Six of these stand 46 mm apart on the face of a 40 mm wide spray bar, 1,200 a year; each carries an air nozzle and leads air to it at 6 bar. Measured from the nozzle's axis on the bar's face, the air comes from a 2.5 mm hole at 7.25 mm across the bar, two M3 threads stand at ±13.5 mm across it, and a fixed 6 mm agent jet rises in the middle from a flush 9.4 mm collar. The nozzle has an M10 x 1.5 shank 9 mm long and seats 12 mm above the bar, and the joint to the bar must be tight.

Air arrives off centre and must leave round the jet. A shallow round chamber under the block solves that: 20 mm across and 1.2 mm deep, it covers the air hole and opens into the middle. The same recess holds a 17 x 1.5 O-ring, squeezed by 0.3 mm, and the air hole lies just inside it.

An M10 thread runs through the 12 mm height. The 9 mm shank leaves 3 mm below it for the air to turn into the nozzle.

The pressure lifts the block with 0.6 x 314 = 190 N, or 95 N for each M3 screw. Their heads are sunk 3 mm. The block is 34 mm along the bar, which leaves 12 mm between neighbours, and 36 mm across it.

It is milled from 6061-T6 bar, since it is all flat faces and straight holes from two sides.

The model, in OpenSCAD:

```openscad
// Nozzle block.

$fn = 96;

eps = 0.01;

M3_CLEAR = 3.4;
M3_SINK = 6.5;
SINK_DEPTH = 3;

NOZZLE_BLOCK = [34, 36, 12];
CORNER_R = 1;
BLOCK_SCREWS = [[0, -13.5], [0, 13.5]];
BLOCK_CHAMBER_D = 20;
BLOCK_CHAMBER_DEPTH = 1.2;
BLOCK_THREAD = 10;


module block_chamber() {
    translate([0, 0, -eps])
        cylinder(d = BLOCK_CHAMBER_D, h = BLOCK_CHAMBER_DEPTH + eps);
}


module block_thread() {
    translate([0, 0, -eps])
        cylinder(d = BLOCK_THREAD, h = NOZZLE_BLOCK[2] + 2 * eps);
}


module block_holes() {
    for (p = BLOCK_SCREWS)
        translate(p) {
            translate([0, 0, -eps])
                cylinder(d = M3_CLEAR, h = NOZZLE_BLOCK[2] + 2 * eps);
            translate([0, 0, NOZZLE_BLOCK[2] - SINK_DEPTH])
                cylinder(d = M3_SINK, h = SINK_DEPTH + eps);
        }
}


module nozzle_block() {
    difference() {
        linear_extrude(NOZZLE_BLOCK[2])
            offset(r = CORNER_R)
                square([NOZZLE_BLOCK[0] - 2 * CORNER_R, NOZZLE_BLOCK[1] - 2 * CORNER_R], center = true);
        block_chamber();
        block_thread();
        block_holes();
    }
}


nozzle_block();
```
